Factories run several robots side by side, and staff need to tell them apart from a few metres away. Each robot therefore gets a plate for its fleet number, 500 a year.

It goes on the front of the base's top shell, on the centre line. Take the floor as datum. The shell starts at a seam 181 mm up; a camera frame begins about 230 mm up. The plate's middle should be at 200 mm. The wall there leans back 11 degrees and is bowed outward across the robot, with a radius of 709 mm measured square to the wall. The shell is dark grey plastic and must not be drilled. Expect wiping and the odd brush from a passing trolley, no other load.

It only has to carry digits and stay stuck, so I use a thin white ABS sheet, laser cut, which contrasts with the dark shell and glues well to plastic.

At 100 x 32 mm it takes digits about 25 mm high. Centred at 200 mm it reaches from about 184 to 216 mm, clear of the seam and of the camera frame. Thickness is 1 mm, so little edge stands out to be caught, and the corners are rounded to 3 mm.

The plate is curved to the wall's 709 mm radius. Laser cutting leaves it flat, so it is then heated until soft and cooled on a form of that radius. A flat one would stand off by 50² / (2 x 709) = 1.8 mm at each end, and its spring would keep peeling the glue.

The part in FreeCAD (millimetres):

```python
"""Number plate. The origin is the middle of its back, not the floor; y points up the wall and z out of it."""

import math
import FreeCAD as App
import Part
from FreeCAD import Vector

FRONT_BOW = 700
SEAM_Z = 180  # height above the floor at which the front's bow is 700; the shell's edge lies 1 mm higher
TOP_DRAFT = 11
NUMBER_PLATE, NUMBER_CORNER, NUMBER_Z = (100, 32, 1), 3, 200


def cos(angle):
    return math.cos(math.radians(angle))


def tan(angle):
    return math.tan(math.radians(angle))


def ring(outer, bore, z0, z1):
    base = Vector(0, 0, z0)
    return Part.makeCylinder(outer / 2, z1 - z0, base).cut(Part.makeCylinder(bore / 2, z1 - z0, base))


NUMBER_DROP = (NUMBER_Z - SEAM_Z) * tan(TOP_DRAFT)
NUMBER_R = (FRONT_BOW - NUMBER_DROP) / cos(TOP_DRAFT)

width, height, t = NUMBER_PLATE
plate = Part.makeBox(width, height, 10, Vector(-width / 2, -height / 2, -5))
corners = [e for e in plate.Edges if e.BoundBox.ZLength > 9]
plate = plate.makeFillet(NUMBER_CORNER, corners)

bow = ring(2 * (NUMBER_R + t), 2 * NUMBER_R, -height, height)
bow.Placement = App.Placement(Vector(0, 0, -NUMBER_R), App.Rotation(Vector(1, 0, 0), 90))
plate = plate.common(bow)

result = plate
Part.show(result)
```
